The screen stand of a gait trainer is a slim sheet-steel body, and this part closes the opening in its back and carries the touch computer inside. Heights run from the opening's lower edge. The opening is 112 mm wide there, widens evenly to 280 mm at 190 mm up, and ends at 409 mm; the body round its upper part is 344 mm wide and ends at 448 mm. Six M4 nuts wait in the back sheet: 40 mm either side of centre at 8 mm below the edge, and 148 mm either side at 215 and 385 mm. The computer is 262 mm wide, 176 mm high and 43 mm deep, weighs 1.4 kg and has four M4 threads on a 75 mm square centred at 312 mm. A 12 mm power socket sits at 165 mm. Fingers press the screen with some 20 N. Sixty a year.

With the computer bolted to the cover, one set of screws frees the cover, screen and socket together, and the body needs no bracket inside.

The loads are small, 14 N of weight and 20 N from a finger, so 1.5 mm DC01 sheet is enough. It is laser-cut flat and powder-coated.

The outline follows the opening and overlaps it by 16 mm all round. That covers the nuts, which lie 8 mm outside the edge, and gives a plate 312 mm wide and 441 mm high. It stays 16 mm inside the body's sides at the head and 23 mm below its top. Corners are rounded to 24 mm.

Ten 4.5 mm holes take M4 screws: six for the body and four for the computer. The play lets the screen be squared up before tightening. The socket's hole is 12.2 mm. The laser cuts every hole with the outline, so the holes' places on the cover depend on one program; the screen's place in the body also depends on the nuts and on the play.

The model, in CadQuery:

```python
"""Pedestal hatch, drawn in its place on the body: z runs up from the body's foot, with the opening's lower edge at z = 945, and y runs from the body's front face to its back."""

import cadquery as cq

SIDES = (-1, 1)  # left, right
CLEAR = {3: 3.4, 4: 4.5, 5: 5.5, 6: 6.6, 8: 9.0, 10: 11.0}  # ISO 273, medium

BODY_DEPTH = 45
BODY_T = 1.5
SCREEN_Z = 1257
VESA = 75
HATCH = [(-56, 945), (56, 945), (140, 1135), (140, 1354), (-140, 1354), (-140, 1135)]
HATCH_R = 8
HATCH_LAP = 16
HATCH_SCREWS = [(s * x, z) for s in SIDES for x, z in ((40, 937), (148, 1160), (148, 1330))]
VESA_SCREWS = [(a * VESA / 2, SCREEN_Z + b * VESA / 2) for a in SIDES for b in SIDES]
JACK, JACK_D = (0, 1110), 12

hatch = (
    cq.Workplane("XZ", origin=(0, BODY_DEPTH, 0))
    .polyline(HATCH)
    .close()
    .offset2D(HATCH_LAP, "intersection")
    .extrude(-BODY_T)
    .edges("|Y")
    .fillet(HATCH_R + HATCH_LAP)
    .pushPoints(HATCH_SCREWS + VESA_SCREWS)
    .circle(CLEAR[4] / 2)
    .cutBlind(-BODY_T)
    .pushPoints([JACK])
    .circle((JACK_D + 0.2) / 2)
    .cutBlind(-BODY_T)
)

result = hatch
```
